- Core of a small free-running wheel under a robot mower's nose.
- Datum: the wheel's middle plane and axis.
- Fork: inner faces 15.5 mm to each side of the datum; fixed axle, 5.8 mm.
- Two acetal bushes turn on the axle: 6 mm bore, 8 mm outside, 5 mm long behind a flange of 12 × 1 mm. They are pressed in, one from each side.
- A soft elastomer tread is moulded on afterwards, to 76 mm diameter and 28 mm width. It must not slip off sideways when the wheel is dragged round.
- Load 45 N, with the whole nose on one wheel facing downhill; 88 rpm.
- Wet grass, sand, fertiliser. Yearly need: 40,000.

Slow turning and 45 N need no ball bearings: on two bushes, each 6 mm long over a 6 mm bore, the pressure is 0.6 MPa. Polypropylene shrugs off water and fertiliser, and the elastomer tread bonds to it in the second mould.

The core is 64 mm across, which leaves 6 mm of tread. A ridge, 1 mm high and about 3 mm wide, runs round the middle and keys the tread against sideways pull.

The section is symmetrical: a 4 mm web in the middle, a band 2.9 to 3.6 mm thick and a hub with 2.6 mm walls. The mould parts in the middle plane, without slides, and each half forms one bush seat.

The seats are 7.91 mm for an 8 mm bush. Behind them the bore steps in by 0.5 mm a side. The hub ends 14.2 mm from the middle; with the 1 mm flange, 0.3 mm stays free at each fork leg.

CAD program (build123d, mm):

```python
"""Caster wheel."""

from build123d import *

CASTER_W = 28
CASTER_CORE_R = 32
FORK_GAP = 31
BUSH_PRESS = 0.09
WHEEL_BUSH = (8, 5, 12)
CASTER_HUB = FORK_GAP / 2 - 1.3


def outline(points, radius=0):
    with BuildSketch() as sketch:
        Polygon(*points, align=None)
        if radius:
            fillet(sketch.vertices(), radius)
    return sketch.face()


def turned(profile, x=0, y=0):
    """A section of (radius, z) points, revolved about an upright axis."""
    return Pos(x, y) * Solid.revolve(Plane.XZ * outline(profile), 360, Axis.Z)


half = CASTER_W / 2
with BuildPart() as wheel:
    seat, hub = (WHEEL_BUSH[0] - BUSH_PRESS) / 2, WHEEL_BUSH[0] / 2 + 2.6
    side = [(seat - 0.5, CASTER_HUB - WHEEL_BUSH[1] - 0.2), (seat - 0.02, CASTER_HUB - WHEEL_BUSH[1] - 0.2), (seat, CASTER_HUB - 3.2), (seat, CASTER_HUB - 0.4), (seat + 0.4, CASTER_HUB),
            (hub, CASTER_HUB), (hub + 0.3, 2), (CASTER_CORE_R - 3.6, 2), (CASTER_CORE_R - 3.2, half), (CASTER_CORE_R - 0.3, half)]
    add(turned([*side, (CASTER_CORE_R, 1.5), (CASTER_CORE_R + 1, 1.3), (CASTER_CORE_R + 1, -1.3), (CASTER_CORE_R, -1.5), *((r, -z) for r, z in side[::-1]), (seat - 0.65, 0)]))

result = wheel.part
```
